Each connector has three of these live contacts, so 30,000 a year. One end takes an 8 mm plug pin and the other a conductor of 8 to 4 AWG, stripped 17 mm, at up to 60 A.

Take the shoulder between the two ends as z = 0, with the pin end forward. The mouth must be at z = 54, and the pin never reaches behind z = 10. Forward of the shoulder, the contact lies in an insulating tube 13.2 mm in diameter at z = 0 and 12.2 near the mouth. An insulating lip at the shoulder, reaching in to 13.2 diameter, stops it from being pulled forward.

Behind, it sits in a cup 16.4 in diameter and 24.3 deep, with a flat wall 6.7 from the axis, which must stop it from turning. Two M6x12 screws clamp the conductor from one side, 90 degrees from that wall, at z = -10.5 and -19. A separate spring band, 12 wide and 0.4 thick, closes the pin end and may not stand above 11.6 diameter.

One piece from pin to conductor avoids an inner joint that could loosen and heat. I turn it from 16 mm bar in free-cutting brass, then mill, slit, drill and tap it, and plate it with nickel.

The pin bore is 8.2 mm, so the pin touches only the sprung tips. Two crossed slits, 1 mm wide and 30 mm long, leave four fingers 1.5 mm thick. The band sits in a groove 0.2 mm deep, behind a 2 mm lip that keeps it from sliding off. Under it, four fingers of 1.3 mm give 33.6 mm², so 60 A is 1.8 A/mm². The mouth is tapered outside, to lead the band on, and chamfered inside for the pin.

The 24 mm barrel has a 7 mm wire bore, 18 mm deep. Centred, it would leave 4.5 mm of wall for the M6 screws. Moved 1.8 mm away from them, it leaves 6.3 mm, a full diameter of thread. A flat 1.5 mm deep keys the barrel in its cup.

The part in CadQuery (millimetres):

```python
"""Phase sleeve."""

import cadquery as cq
from math import sqrt

PLAY = 0.3
PHASE_PIN = 8
PHASE_Z = 54
SOCKET_END_Z = 9
PIN_PLAY = 0.2  # the socket clears the plug's pin, so that only the sprung finger tips touch it
FINGER_T, SLIT_W, SLIT_L, MOUTH_CHAMFER, TIP_DROP, TIP_L = 1.5, 1, 30, 0.5, 0.8, 1.5
BARREL_OVER, BARREL_L, BARREL_FLAT, WIRE_BORE, WIRE_DEPTH = 4, 24, 1.5, 7, 18
WIRE_OFFSET = 1.8  # the wire bore lies off centre, which leaves the screws a full diameter of thread
TERMINAL_D = 6
TERMINAL_ZS = (-10.5, -19)
BAND_W = 12
BAND_SEAT = 0.2
LIP_L = 2


def revolved(*outline):
    """An outline of (r, z) turned about Z."""
    return cq.Workplane("XZ").polyline(outline).close().revolve(360, (0, 0, 0), (0, 1, 0))


def drilled(d, depth):
    """A blind hole with a 60 degree lead-in and the drill's point."""
    return revolved((0, 0), (d / 2 + MOUTH_CHAMFER, 0), (d / 2, -MOUTH_CHAMFER * sqrt(3)), (d / 2, -depth), (0, -depth - 0.3 * d))


def neck_radius(pin):
    return (pin + PIN_PLAY) / 2 + FINGER_T


pin = PHASE_PIN
mouth = PHASE_Z

r, barrel, lip = neck_radius(pin), pin / 2 + BARREL_OVER, mouth - LIP_L

body = revolved((0, -BARREL_L), (barrel, -BARREL_L), (barrel, 0), (r, 0), (r, mouth - TIP_L), (r - TIP_DROP, mouth), (0, mouth))

flat = (
    cq.Workplane("XY", origin=(0, barrel - BARREL_FLAT, -BARREL_L))
    .box(2 * barrel, barrel, BARREL_L, centered=(True, False, False))
)
band_seat = (
    cq.Workplane("XY", origin=(0, 0, lip - BAND_W - PLAY))
    .circle(barrel)
    .circle(r - BAND_SEAT)
    .extrude(BAND_W + PLAY)
)
socket = drilled(pin + PIN_PLAY, mouth - SOCKET_END_Z).translate((0, 0, mouth))
wire_bore = (
    drilled(WIRE_BORE, WIRE_DEPTH)
    .rotate((0, 0, 0), (1, 0, 0), 180)
    .translate((-WIRE_OFFSET, 0, -BARREL_L))
)
body = body.cut(flat).cut(band_seat).cut(socket).cut(wire_bore)

slit = cq.Workplane("XY", origin=(0, 0, mouth)).box(2 * barrel, SLIT_W, 2 * SLIT_L)
body = body.cut(slit).cut(slit.rotate((0, 0, 0), (0, 0, 1), 90))

terminals = (
    cq.Workplane("YZ", origin=(-WIRE_OFFSET, 0, 0))
    .pushPoints([(0, z) for z in TERMINAL_ZS])
    .circle(TERMINAL_D / 2)
    .extrude(WIRE_OFFSET + barrel + 1)
)
body = body.cut(terminals)

result = body
```
